- A dock's 950 W, 230 V suction motor hangs in a pot; this part muffles it and leads its exhaust to the slots in the tower's back.
- Datum: x toward the back, y left, z up from the floor, in mm.
- Pot: 122 across, axis at x 196, y 25, floor at z 152.5. Air leaves the floor on its rear half, through six openings 28 to 52 from the axis, 2,200 mm² in all.
- Deck above: underside at z 229.5, screw bosses (3.5 screws) at (146, −83), (248, −83) and (196, 122.5).
- Back wall: inner face at about x 267 under the deck and x 268 at the slots; 15 slots, 3.5 × 60, between y −58 and 58, z 65 to 125.
- In front, a liner's roof reaches z 147.1 at x 128; circuit boards and struts fill the space up to x 212 below it.
- A power module ends at z 44.
- Two base posts end at z 46, at (222, 100) and (222, −52); they pull with up to 60 N when the dock is lifted.
- Yearly need: 40,000.

Boards block the way straight down, so the box is L-shaped. Its upper part surrounds the pot and has its floor at z 147.5, just over the liner. Behind x 212 a leg goes down to z 58. The exhaust turns down into this leg and then back out, so little of the sound reaches the slots without meeting a wall.

The leg is about 45 × 186 mm inside, 8,400 mm², and its window is 120 × 62 mm, 7,400 mm². The 15 slots have about 3,100 mm². The tightest place is under the pot: a third of its openings lies only 1.8 mm above the box's upper floor, which leaves about 1,500 mm² free over the leg. All the air has come into the dock's bag through a 30 mm bore, about 700 mm², so the box does not throttle it.

A rim, 2 mm thick, stands out round the window to x 267.5. Without it, a gap of 4 to 5 mm would run round the window, about 1,700 mm², over half as much as the slots have, and let warm air and noise into the tower. The rim stops 0.4 to 1 mm short of the leaning wall, to allow for the scatter of two large mouldings. That leaves about 250 mm² open, a twelfth of what the slots have. A foam strip would close this too, but the wall would rub it as the box is pushed up into the tower.

The walls are 3.2 mm, for mass against noise. PC-ABS V0 is needed around a mains motor, and 40,000 a year pays for an injection mould. The open top lets the core out; one slide forms the window and its rim.

Three ears under the deck sit outside the walls, where a driver reaches them from below. Two bosses under the leg meet the base posts and tie the base to the tower.

The model, in FreeCAD:

```python
"""Sound box. It encloses the motor pot, and leads the exhaust past the boards to the slots"""

import math
import FreeCAD as App
import Part
from FreeCAD import Vector

THICK = 3.5
DRAFT = 0.6
LEAN = math.tan(math.radians(DRAFT))
FIXING = {2.2: (1.7, 2.5, 5.0), 2.9: (2.3, 3.2, 6.0), 3.5: (2.8, 3.9, 7.0)}
SEAM = 233
TOWER_POSTS, POST_SEAT = [(222, 100), (222, -52)], 46  # they tie the base to the sound box, and so to the tower
INNER_WALL = 3.2
TURBINE = (196, 25)
SOUND_BOX, BOX_STEP, BOX_FLOOR, BOX_EARS = (128, 265, -76, 116), (212, 147.5), 58, [(146, -83), (248, -83), (196, 122.5)]
WINDOW_RIM = (2, 267.5)  # thickness, and x of its end, just short of the tower's back wall
END = App.Placement(Vector(0, 0, 0), App.Rotation(Vector(1, 1, 1), 120))  # draw in y and z; its depth runs along x


def oblong(x0, x1, y0, y1, r, grow=0):
    """The corner circles (x, y, r) of a rounded rectangle, listed anticlockwise."""
    x0, x1, y0, y1 = x0 - grow + r, x1 + grow - r, y0 - grow + r, y1 + grow - r
    return [(x0, y0, r), (x1, y0, r), (x1, y1, r), (x0, y1, r)]


def polar(r, angle, about=(0, 0)):
    return about[0] + r * math.cos(math.radians(angle)), about[1] + r * math.sin(math.radians(angle))


def belt(circles, z, inset=0):
    """The wire of a band round these circles (x, y, r), moved in by the inset; they are listed anticlockwise."""
    outs = []
    for a, b in zip(circles, circles[1:] + circles[:1]):
        out = math.atan2(b[1] - a[1], b[0] - a[0]) - math.acos((a[2] - b[2]) / math.dist(a[:2], b[:2]))
        outs.append(math.degrees(out))
    edges = []
    for k, (a, out) in enumerate(zip(circles, outs)):
        b = circles[(k + 1) % len(circles)]
        before = outs[k - 1]
        edges.append(Part.makeCircle(a[2] - inset, Vector(a[0], a[1], z), Vector(0, 0, 1),
                                     before, before + (out - before) % 360))
        start, end = polar(a[2] - inset, out, a), polar(b[2] - inset, out, b)
        edges.append(Part.LineSegment(Vector(*start, z), Vector(*end, z)).toShape())
    return Part.Wire(edges)


def prism(circles, z0, z1):
    """The band round the circles, from z0 to z1; it narrows from z0 by the draft."""
    return Part.makeLoft([belt(circles, z0), belt(circles, z1, LEAN * abs(z1 - z0))], True, True)


def bosses(places, root, top, size=2.9):
    r, height = FIXING[size][2] / 2, abs(top - root)
    way = Vector(0, 0, math.copysign(1, top - root))
    return [Part.makeCone(r + LEAN * height, r, height, Vector(x, y, root), way) for x, y in places]


def pilots(places, top, bottom, size=2.9):
    """Cored holes for thread-forming screws, each with a lead-in."""
    r, way = FIXING[size][0] / 2, math.copysign(1, bottom - top)
    profile = [(0, top - way * 0.1), (r + 0.4, top - way * 0.1), (r, top + way * 0.3),
               (r - LEAN * abs(bottom - top), bottom), (0, bottom)]
    tools = []
    for x, y in places:
        points = [Vector(x + radius, y, z) for radius, z in profile]
        face = Part.Face(Part.makePolygon(points + points[:1]))
        tools.append(face.revolve(Vector(x, y, 0), Vector(0, 0, 1), 360))
    return tools


def box_window(x0, x1, grow=0):
    """The window, or the outside of its rim; it narrows from x0, so that the slide draws."""
    return prism(oblong(-60, 60, BOX_FLOOR + 7, 127, 4 + grow, grow), x0, x1).transformed(END.toMatrix())


t, top, (step_x, step_z) = INNER_WALL, SEAM - THICK, BOX_STEP


def body(inset):
    """The stepped box, or the room inside it."""
    block = prism(oblong(*SOUND_BOX, 18 - inset, -inset), top, BOX_FLOOR + inset)
    z0, z1, x = BOX_FLOOR - 1, step_z + inset, step_x + 1 + inset
    points = [Vector(0, -200, z0), Vector(x, -200, z0), Vector(x - LEAN * (z1 - z0), -200, z1), Vector(0, -200, z1)]
    step = Part.Face(Part.makePolygon(points + points[:1])).extrude(Vector(0, 400, 0))
    return block.cut(step)


ears = [prism([(x, y, 4.5), (x + (TURBINE[0] - x) / 10, y - math.copysign(9, y), 8)], top, top - t) for x, y in BOX_EARS]
part = body(0).multiFuse(ears).removeSplitter()
rim = box_window(SOUND_BOX[1] - 8, WINDOW_RIM[1], WINDOW_RIM[0])  # the rim keeps the exhaust out of the tower
part = part.fuse(rim).removeSplitter()
part = part.cut(body(t)).cut(box_window(WINDOW_RIM[1] + 1, SOUND_BOX[1] - 8))
for x, y in BOX_EARS:
    part = part.cut(Part.makeCylinder(FIXING[3.5][1] / 2, t + 2, Vector(x, y, top - t - 1)))
part = part.multiFuse(bosses(TOWER_POSTS, BOX_FLOOR, POST_SEAT, 3.5)).removeSplitter()
for pilot in pilots(TOWER_POSTS, POST_SEAT, BOX_FLOOR, 3.5):
    part = part.cut(pilot)

result = part.removeSplitter()
Part.show(result)
```
